On a robot's elbow, the leads of three motors are plugged into the arm's harness. This box protects the plugs. Datum: the centre of a Ø32 cable opening in the elbow's milled face; x to the rear, y up, z out of the face.

- Fixing: M6 threads, 12 deep, at (42, 14), (46, −34) and (18, −46).
- Over the opening: a connector with a Ø31 body and two M4 screws 40 apart along x. Plugs and bent leads need 45 mm in front of it.
- Motor leads arrive from above through a bellows 33 long, made for Ø25 holes, at x = 28, z = 35. Its upper end is at y = 68.
- A user's connector, flange 36 × 45, faces the rear: Ø14 lead hole, M4 screws 36 apart.
- Keep clear: the arm's fork, R58 about (−94, −42), and a link pin's head, R36 about (98, −97). The arm swings up under the box: where it touches its buffer, the fork's rear edge runs from (−44, −12) to (−7, −73), and then bends to 40° below level.
- The plugs must be reachable. IP54.
- 200 a year.

The outline has to dodge two neighbours, and the box needs bosses, a floor and thick places for threads. That suits a sand casting with one core, in A356 to keep the forearm light.

In plan it is a rectangle with its lower corners cut away, where the arm's fork swings and the link pin lies. The solid block on its top wall, 22 mm wide and 19 high, is still in the model but carries nothing: leave it off the pattern. It is 54 mm deep: the connector sits 6 mm above the face, and the leads need 45 mm more. The same depth takes the user connector's 45 mm flange on the rear wall.

Walls taper from 5.8 to 4.8 mm with the draft, and the floor is 7 mm. Both the back and the rim are faced, so that a gasket seals on each. The connector's seat is milled into the floor and has its two M4 threads. The Ø32 opening leaves 0.5 mm around the connector's body, and a sand core can stray by more: it is cored to Ø26, and bored to Ø32 together with the seat. The body is 8 mm long, so it reaches 2 mm into the elbow's own opening, which is left as cast. The elbow's designer is asked to mill the mouth of that opening out to Ø35, 3 mm deep, in the same setting as the M6 threads; that gives the body 2 mm all round.

The Ø25 hole for the bellows is in the top wall. Four corner columns carry M4 threads for a lid, which opens the whole front for plugging.

CAD program (CadQuery, mm):

```python
"""Junction box. The origin is on the elbow's axis, the centre of the arm's fork, in the milled face; the brief's datum lies at (94, 42)."""

import math
import cadquery as cq

STOCK = 3  # machining allowance on castings
DRAFT = 1.5
M4, M4_PITCH, M4_DRILL = 4, 0.7, 3.3
M6_CLEAR, M6_SINK = 6.6, 11

BOX_SIDE = [(60, 78, 9), (60, 32, 20), (90, -22, 12), (158, -24, 12), (170, -6, 12), (170, 78, 12)]
BOX_H, BOX_WALL, BOX_FLOOR, BOX_BOSS = 54, 5, 7, 97
BOX_FEET, BOX_PORT, BOX_PORT_D = [(136, 56), (140, 8), (112, -4)], (94, 42), 32
PORT_HOLES, PORT_ROOM = [(-20, 0), (20, 0)], 1.5
LID_HOLES = [(69, 69), (96, -13), (155, -13), (161, 69)]
BOX_DRAFT = 1.2
BOX_OUTLET = (
    cq.Workplane(origin=(122, 78, -STOCK))
    .transformed(rotate=(BOX_DRAFT, 0, 0))
    .transformed(offset=(0, 0, 38), rotate=(-90, 0, 0))
)
HOOD = (
    cq.Workplane(origin=(170, 36, -STOCK))
    .transformed(rotate=(0, -BOX_DRAFT, 0))
    .transformed(offset=(0, 0, 31), rotate=(0, 90, 0))
)
HOOD_HOLES = [(-18, 0), (18, 0)]
BELLOWS_D = 25


def outline(items, level):
    """A closed outline of straight lines and rounded corners (x, y, r) at a height."""
    path = cq.Workplane(origin=(0, 0, level))
    points = [cq.Vector(x, y, 0) for x, y, _ in items]
    for k, (_, _, r) in enumerate(items):
        p = points[k]
        u = (points[k - 1] - p).normalized()
        v = (points[(k + 1) % len(points)] - p).normalized()
        half = u.getAngle(v) / 2
        start, end = p + u * (r / math.tan(half)), p + v * (r / math.tan(half))
        middle = p + (u + v).normalized() * (r / math.sin(half) - r)
        path = path.lineTo(start.x, start.y) if k else path.moveTo(start.x, start.y)
        path = path.threePointArc((middle.x, middle.y), (end.x, end.y))
    return path.close()


# casting
boss = (
    outline([(61, 66, 6), (83, 66, 6), (83, BOX_BOSS, 6), (61, BOX_BOSS, 6)], -STOCK)
    .extrude(38 + STOCK, taper=DRAFT)
    .faces(">Z").edges().fillet(3)
)
pocket = (
    outline(BOX_SIDE, BOX_FLOOR)
    .offset2D(-(BOX_WALL + 1))
    .extrude(BOX_H + 30 - BOX_FLOOR)
    .cut(cq.Workplane().pushPoints(LID_HOLES).circle(15 / 2).extrude(BOX_H + 8))
)
box = outline(BOX_SIDE, -STOCK).extrude(BOX_H + 2 * STOCK, taper=BOX_DRAFT).union(boss).cut(pocket)

# milled bottom and top
box = box.intersect(cq.Workplane(origin=(115, 36, 0)).box(200, 200, BOX_H, centered=(True, True, False)))

# feet
box = (
    box.copyWorkplane(cq.Workplane(origin=(0, 0, BOX_FLOOR)))
    .pushPoints(BOX_FEET)
    .cboreHole(M6_CLEAR, M6_SINK, 1)
)

# port: the seat wraps the connector's flange
r, R, reach = 4.5 + PORT_ROOM, 18 + PORT_ROOM, 20
s = (R - r) / reach
c = math.sqrt(1 - s * s)
box = (
    box.copyWorkplane(cq.Workplane(origin=(*BOX_PORT, BOX_FLOOR)))
    .moveTo(reach + r * s, -r * c)
    .threePointArc((reach + r, 0), (reach + r * s, r * c))
    .lineTo(R * s, R * c)
    .threePointArc((0, R), (-R * s, R * c))
    .lineTo(-reach - r * s, r * c)
    .threePointArc((-reach - r, 0), (-reach - r * s, -r * c))
    .lineTo(-R * s, -R * c)
    .threePointArc((0, -R), (R * s, -R * c))
    .close()
    .cutBlind(-1)
    .pushPoints([(0, 0)])
    .hole(BOX_PORT_D)  # bored in one setting with the seat: the connector's body has only 0.5 around it
    .pushPoints(PORT_HOLES)
    .hole(M4)
)

# tapped lid holes, with a 140 degree drill point
deep = 9 + 2 * M4_PITCH
point = M4_DRILL / 2 * math.tan(math.radians(20))
lid_hole = (
    cq.Workplane("XZ")
    .polyline([(0, 0), (M4 / 2, 0), (M4 / 2, -9), (M4_DRILL / 2, -9), (M4_DRILL / 2, -deep), (0, -deep - point)])
    .close()
    .revolve(360, (0, 0, 0), (0, 1, 0))
)
for x, y in LID_HOLES:
    box = box.cut(lid_hole.translate((x, y, BOX_H)))

# outlet and hood, square to the drafted walls
box = box.cut(BOX_OUTLET.circle(BELLOWS_D / 2).extrude(8, both=True))
box = box.cut(HOOD.pushPoints(HOOD_HOLES).circle(M4 / 2).extrude(7, both=True))
box = box.cut(HOOD.circle(14 / 2).extrude(7, both=True))

result = box
```
